The front of a dresser is framed by a decorative border, and this is its upright member, used left and right: 12,000 a year. It is 779 mm long at the outer edge and meets matching top and bottom members at 45 degrees.

Measure inward from that outer edge. The case's end panel is 15 mm thick, centred at 9 mm; its dowels, 8 mm thick, stand forward 10 mm at mid-length and 250 mm above and below. Drawer fronts begin at 78.5 mm, and the gap may be at most 3 mm. Their faces are 31.5 mm ahead of the end panel's front edge and should look flush. A band of bevelled mirror, 30 mm wide and 4 mm thick, is centred at 55 mm. The border should slope away outward and take metallic paint.

One constant profile lets the moulder run long lengths, which are then mitred and bored. I use pine, painted silver.

The section is 32 mm thick, so its face stands 0.5 mm ahead of the drawer fronts. It is 76 mm wide, which leaves a 2.5 mm gap. From the outer edge the face rises 10 mm over 39 mm, giving the slope that catches the light.

Next comes a recess 32 mm wide and 4 mm deep. The mirror strips lie level with the face and have 1 mm of room on each side. A 5 mm lip closes the recess on the drawer side and covers the glass edge.

Three dowel holes in the back, 10.5 mm deep, are 9 mm from the outer edge, in line with the end panel. They leave 5 mm of wood beside them. The profile is the same along the whole length, so one piece fits either side when turned end for end.

The part in CadQuery (millimetres):

```python
"""Side moulding."""

import cadquery as cq

WIDTH = 1575
HEIGHT = 867
FOOT_H = 88
FACE_H = HEIGHT - FOOT_H
MOULD_T, SLOPE_DROP = 32, 10
CASE_SLOPE = 39
RECESS_W = 32
LIP = 5
TRIM_T = 4
PANEL_T = 15
REVEAL = 1.5
END_X = WIDTH / 2 - REVEAL - PANEL_T / 2
DOWEL_D = 8
GLUE_ROOM = 0.5
SHALLOW = 10
STILE_DOWELS = (-250, 0, 250)


def moulding(length, slope):
    """A mitred moulding: its face at y = 0, its outer edge at z = 0."""
    width = slope + RECESS_W + LIP
    strip = (
        cq.Workplane("YZ")
        .polyline([
            (SLOPE_DROP, 0),
            (MOULD_T, 0),
            (MOULD_T, width),
            (0, width),
            (0, slope + RECESS_W),
            (TRIM_T, slope + RECESS_W),
            (TRIM_T, slope),
            (0, slope),
        ])
        .close()
        .extrude(length / 2, both=True)
    )
    mitred = (
        cq.Workplane("XZ")
        .polyline([
            (-length / 2, 0),
            (length / 2, 0),
            (length / 2 - width, width),
            (width - length / 2, width),
        ])
        .close()
        .extrude(-MOULD_T)
    )
    return strip.intersect(mitred)


dowel_holes = (
    cq.Workplane("XZ", origin=(0, MOULD_T, 0))
    .pushPoints([(x, WIDTH / 2 - END_X) for x in STILE_DOWELS])
    .circle(DOWEL_D / 2)
    .extrude(SHALLOW + GLUE_ROOM)
)

stile = moulding(FACE_H, CASE_SLOPE).cut(dowel_holes)

result = stile
```
